Design the hollow shaft that joins a robot's roll reducer to its forearm. Measure x forward from the reducer's output face.
- Reducer output: 116 across, pilot bore 76 and 3 deep, eight M5 threads on a 106 circle.
- Crossed-roller bearing, bore 90, from x 88 to 104; it alone holds the shaft along x. The reducer's output runs in its own needle bearing: it floats along x, but centres the shaft's rear end.
- A ring of bore 90 follows from x 104 and must be centred. The forearm's spigot inside it begins at x 108.3.
- Forearm: six M6 screws at radius 36, at 0 and ±33° from horizontal on both sides; 5 mm dowel at radius 36, below; 12 mm lead sleeve to be gripped at radius 37, above.
- A fixed sleeve, 55 across, reaches inside to x 9. Beyond it a torch cable needs 50 clear.
- Motor leads wind round the shaft from x 21 to 59, at radii of 36 to 52. Their clip takes one M4 at x 76, radius 35, level with the axis on the right looking forward, and facing the reducer.
- Peak torque 75 N·m. 3,000 a year.

The bearing seat, the pilot and the threads all want steel, so the shaft is C45, turned from hollow bar, drilled, and blackened against rust.

The rear flange is 116 across, like the reducer's output, and 9 thick. Its 75.96 pilot slips into the 76 bore. Between the ends the tube is 61 outside and 56 inside. That clears the fixed sleeve within and the wound leads without. At 75 N·m the 2.5 wall sees only 16 × 75,000 × 61 / (π × (61⁴ − 56⁴)) = 5.8 MPa.

At the front the bore narrows to 52, which leaves 19 of metal for the M6 threads. A 96 hub gives the bearing a shoulder at x 88. The seat is 0.01 over 90 for a press fit, then drops to 89.96, where the ring slips on. The shaft ends at x 108, short of the forearm's spigot.

A 4.5 hole through the rear flange lines up with the clip's thread, so that tap and key can reach it.

The model, in CadQuery:

```python
"""Roll shaft. z runs forward along the roll axis, and the reducer's output face, the brief's x 0, lies at z = 131. Here x points left, looking forward, and y up."""

import math
import cadquery as cq


def top(z, x=0, y=0):
    return cq.Plane((x, y, z), (1, 0, 0), (0, 0, 1))


def under(z, x=0, y=0):
    return cq.Plane((x, y, z), (1, 0, 0), (0, 0, -1))


def polar(r, angle):
    return r * math.cos(math.radians(angle)), r * math.sin(math.radians(angle))


def bolt_circle(pcd, count, start=None):
    return [polar(pcd / 2, (180 / count if start is None else start) + k * 360 / count) for k in range(count)]


def flipped(spots):
    """The same spots, seen from the opposite face."""
    return [(u, -v) for u, v in spots]


PITCH = {4: 0.7, 6: 1}  # ISO metric coarse
TAP_DRILL = {4: 3.3, 6: 5}
CLEAR = {4: 4.5, 5: 5.5}
POINT = 140  # carbide drills
LEAD = 0.5  # lead-in chamfers
PLAY = 0.04  # off a pilot that slips into its seat
TIGHT = 0.01  # off a seat into which a bearing is pressed, K7, or on a shaft, k5


def turned(profile):
    """Revolves the corners (diameter, height) about the z axis."""
    return cq.Workplane("XZ").polyline([(d / 2, z) for d, z in profile]).close().revolve(360, (0, 0, 0), (0, 1, 0))


def through_holes(face, spots, d, depth):
    return cq.Workplane(face).pushPoints(spots).circle(d / 2).extrude(-depth)


def blind_holes(face, spots, d, depth, drill, drilled):
    """depth: of the full size; drilled: of the drill's full size, above its point."""
    tip = drill / 2 / math.tan(math.radians(POINT / 2))
    tool = turned([(0, 0), (d, 0), (d, -depth), (drill, -depth), (drill, -drilled), (0, -drilled - tip)]).val()
    return cq.Workplane(face).pushPoints(spots).eachpoint(lambda loc: tool.moved(loc), True)


def tapped_holes(face, spots, d, depth):
    return blind_holes(face, spots, d, depth, TAP_DRILL[d], depth + 3 * PITCH[d])


def reamed_holes(face, spots, d, depth):
    return blind_holes(face, spots, d, depth, d - 0.2, depth + 1.5)


R_SCREWS = 8
R_BEARING_X, R_BEARING = 219, (90, 130, 16)  # crossed-roller bearing 9016
LEAD_SLEEVE = (12, 10)
ARM_BORE = 52
ROLL_SCREWS = [polar(36, side + a) for side in (0, 180) for a in (-33, 0, 33)]  # alike above and below the axis
LEAD_HOLE, ROLL_PIN = [(0, 37)], [(0, -36)]
ROLL_FACE = R_BEARING_X + R_BEARING[2]
ROLL_END = ROLL_FACE + 4
R_OUTPUT_X = 131
R_OUTPUT_D = 116
R_OUTPUT_PCD = 106
R_OUTPUT_PILOT = 76
ROLL_FLANGE_T = 9
ROLL_HUB_X = 207
ROLL_HUB_D = 96
ROLL_TUBE_D = 61
CLIP_ANGLE = 180
CLIP_SCREW_R = 35
CLIP_SCREW = [polar(CLIP_SCREW_R, CLIP_ANGLE)]
ROLL_SHAFT = [(56, R_OUTPUT_X - 2.5), (R_OUTPUT_PILOT - 1, R_OUTPUT_X - 2.5), (R_OUTPUT_PILOT - PLAY, R_OUTPUT_X - 2), (R_OUTPUT_PILOT - PLAY, R_OUTPUT_X), (R_OUTPUT_D, R_OUTPUT_X), (R_OUTPUT_D, R_OUTPUT_X + ROLL_FLANGE_T),
              (ROLL_TUBE_D, R_OUTPUT_X + ROLL_FLANGE_T), (ROLL_TUBE_D, ROLL_HUB_X), (ROLL_HUB_D, ROLL_HUB_X), (ROLL_HUB_D, R_BEARING_X), (R_BEARING[0] + TIGHT, R_BEARING_X), (R_BEARING[0] + TIGHT, ROLL_FACE), (R_BEARING[0] - PLAY, ROLL_FACE + 0.2),
              (R_BEARING[0] - PLAY, ROLL_END - LEAD), (R_BEARING[0] - 1, ROLL_END), (ARM_BORE, ROLL_END), (ARM_BORE, ROLL_HUB_X - 2), (56, ROLL_HUB_X - 4)]

result = (
    turned(ROLL_SHAFT)
    # forearm screws
    .cut(tapped_holes(top(ROLL_END), ROLL_SCREWS, 6, 15))
    # lead sleeve
    .cut(through_holes(top(ROLL_END), LEAD_HOLE, LEAD_SLEEVE[0] - 0.3, ROLL_END - ROLL_HUB_X))  # grips it
    # dowel
    .cut(reamed_holes(top(ROLL_END), ROLL_PIN, 5, 6))
    # reducer screws
    .cut(through_holes(under(R_OUTPUT_X), bolt_circle(R_OUTPUT_PCD, R_SCREWS), CLEAR[5], ROLL_FLANGE_T))
    # way for the tap and the key
    .cut(through_holes(under(R_OUTPUT_X - 2.5), flipped(CLIP_SCREW), CLEAR[4], ROLL_FLANGE_T + 2.5))
    # lead clip screw
    .cut(tapped_holes(under(ROLL_HUB_X), flipped(CLIP_SCREW), 4, 8))
)
```
